A sprung tool on a robot swings on flat links beside a fixed plate. This part is the links' lower pivot, and the same part also holds the rubber buffers that stop them.

Stack outwards from the plate's outer face:
- As a pivot: a plastic spacer, 6.35 mm long with a 10.1 mm bore; then a link, 4.76 mm thick with a 10 mm hole. The link needs 0.6 mm of play at each face, because rolled plate varies in thickness.
- As a buffer holder: a rubber ring, 10 mm bore, 20 mm outside, 12 mm long.
- An M6 button-head screw (10.5 mm head) passes through it from outside into a thread behind the plate, and is fully tightened.

The link must not come off. Loads are 250 N across the pivot and a 500 N sideways knock. Swing is 33 degrees. No lubrication in use. Twelve a year.

The screw must be tight and the link loose, so the clamping has to pass through a rigid sleeve. The shank is 12.31 mm long: 6.35 + 4.76 + 2 x 0.6. The same length holds the 12 mm buffer with 0.3 mm to spare, so one part serves both uses.

The shank is 9.92 mm across, 0.08 mm under the link's hole. With a 6.6 mm bore for the screw, the wall is 1.66 mm. That thin wall carries the clamping and the wear, so I choose C45 steel over aluminium. Side load presses on the link with 250 / (9.92 x 4.76) = 5.3 MPa.

A 15 mm head, 2 mm thick, keeps the link on. A 500 N knock shears it with 500 / (π x 9.92 x 2) = 8 MPa. Head, shank and bore are turned from bar in one setting.

The model, in OpenSCAD:

```openscad
// Fold sleeve.

$fn = 96;

MID = 4.76;
LEAD_IN = 0.4;
CLEAR = 6.6;  // M6
JACK_X = 19.05;
JACK_OUT = JACK_X + MID;
UPRIGHT_X = 25.4;
FOLD_PLAY = 0.6;  // at each face of a link, on all its pivots: room for the plates' thickness as rolled
FOLD_X = UPRIGHT_X + MID + FOLD_PLAY;
FOLD_SLEEVE_D = 10;
FOLD_OUT = FOLD_X + MID;

sleeve_r = (FOLD_SLEEVE_D - 0.08) / 2;
sleeve_length = FOLD_OUT + FOLD_PLAY - JACK_OUT;
head_r = 15 / 2;
head = 2;
length = sleeve_length + head;

// (radius, z); outer corners are chamfered
module section() {
    polygon([
        [CLEAR / 2, 0],
        [sleeve_r - LEAD_IN, 0],
        [sleeve_r, LEAD_IN],
        [sleeve_r, sleeve_length],
        [head_r - LEAD_IN, sleeve_length],
        [head_r, sleeve_length + LEAD_IN],
        [head_r, length - LEAD_IN],
        [head_r - LEAD_IN, length],
        [CLEAR / 2, length]
    ]);
}

rotate_extrude() section();
```
